This screw makes the pull in a gear puller: it turns in a crossbar and pushes on the shaft's end through a loose tip.

- Crossbar: M20 x 2 thread in a hub 44 mm tall, whose top 5 mm is bored out to 20.2 mm. The screw's head stops on the hub's top.
- Travel below the hub: 160 mm or more.
- Drive: 22 mm ring spanner, up to 150 Nm.
- Tip, measured from its point: 90° cone, 11.8 mm body, O-ring groove centred at 17.85 mm, 45° shoulder from 29.35 mm, 8.5 mm nose from 31 mm, flat end at 36.5 mm.
- The tip goes in either way round and stands out 13 to 14 mm. Point out, it swivels on its nose.
- The 10 x 1.5 O-ring must hold the tip in both positions, yet let fingers pull it out.
- Thrust 60 kN. Oily, dirty work.
- 8,000 a year.

The tip sets the shape of the lower end. A 12 mm bore guides its body. A 90° seat at 17 mm depth takes the cone when the tip is reversed, and beyond it a 9 mm well ends in a flat floor at 23.5 mm, where the nose pivots in grease.

The O-ring lies free in a 13.2 mm recess, 4.85 mm from the mouth.  Ramps on both sides let the ring squeeze past.

The screw is 42CrMo4. The hexagon is upset from the bar, the thread is rolled, and the bore is turned. It is then hardened to about 45 HRC and blackened. With the tip reversed, 60 kN gives about 340 MPa round the well.

There are 211 mm under the head, which gives 167 mm of travel. The top 4 mm stays as the unrolled 18.6 mm blank, with a 0.8 mm radius under the head. Both fit inside the hub's bore, so the head lands flat.

The model, in CadQuery:

```python
"""Forcing screw."""

from math import radians, sqrt, tan
import cadquery as cq

THREAD_D = 20
THREAD_CHAMFER = 1.5
HEX_AF, HEX_H, HEX_CHAMFER, SHANK_L = 22, 25, 35, 211
NECK_D, NECK_L, NECK_R = 18.6, 4, 0.8  # the unrolled blank, at the pitch diameter of class 6g
BORE_D, BORE_L, MOUTH_D, LEAD_IN = 12, 17, 13.8, 1.8  # the tip's bore
WELL_D, FLOOR_DEPTH = 9, 23.5  # a 90 degree seat leads to a well whose flat, greased floor takes the thrust
TIP_OUT = 13
POINT_FLAT = 0.6
RING_CORD = 1.5
CATCH_D, CATCH_RAMP = 13.2, 1.5  # it lies free in a ramped recess, so that air and spare grease pass it
THREAD_L = SHANK_L - NECK_L
SEAT_APEX = BORE_L + BORE_D / 2
RING_DEPTH = (SEAT_APEX - POINT_FLAT / 2 - TIP_OUT) / 2  # the same with the tip reversed
BORE = [  # radius and depth from the mouth to the well
    (MOUTH_D / 2, 0), (BORE_D / 2, LEAD_IN),
    (BORE_D / 2, RING_DEPTH - RING_CORD / 2 - CATCH_RAMP), (CATCH_D / 2, RING_DEPTH - RING_CORD / 2),
    (CATCH_D / 2, RING_DEPTH + RING_CORD / 2), (BORE_D / 2, RING_DEPTH + RING_CORD / 2 + CATCH_RAMP),
    (BORE_D / 2, BORE_L), (WELL_D / 2, SEAT_APEX - WELL_D / 2)]


def hexagon_blank(flats, height):
    """Radius and z round the chamfered round that a hexagon is trimmed from."""
    r, land = flats / sqrt(3) + 0.1, flats / 2 - 0.1
    drop = (r - land) * tan(radians(HEX_CHAMFER))
    return [(0, 0), (land, 0), (r, drop), (r, height - drop), (land, height), (0, height)]


def hexagon(flats, height):
    blank = cq.Workplane("XZ").polyline(hexagon_blank(flats, height)).close().revolve(360, (0, 0), (0, 1))
    prism = cq.Workplane("XY").polygon(6, 2 * flats / sqrt(3)).extrude(height)
    return blank.intersect(prism)


r, neck = THREAD_D / 2, NECK_D / 2
screw = (
    cq.Workplane("XZ")
    .polyline([(0, FLOOR_DEPTH), (WELL_D / 2, FLOOR_DEPTH), *reversed(BORE), (r - THREAD_CHAMFER, 0), (r, THREAD_CHAMFER),
               (r, THREAD_L), (neck, THREAD_L), (neck, SHANK_L), (0, SHANK_L)])
    .close()
    .revolve(360, (0, 0), (0, 1))
    .union(hexagon(HEX_AF, HEX_H).translate((0, 0, SHANK_L)))
)

# the corner between the neck and the hexagon
result = screw.edges(
    cq.selectors.BoxSelector((-r, -r, SHANK_L - 0.1), (r, r, SHANK_L + 0.1), boundingbox=True)
).fillet(NECK_R)
```
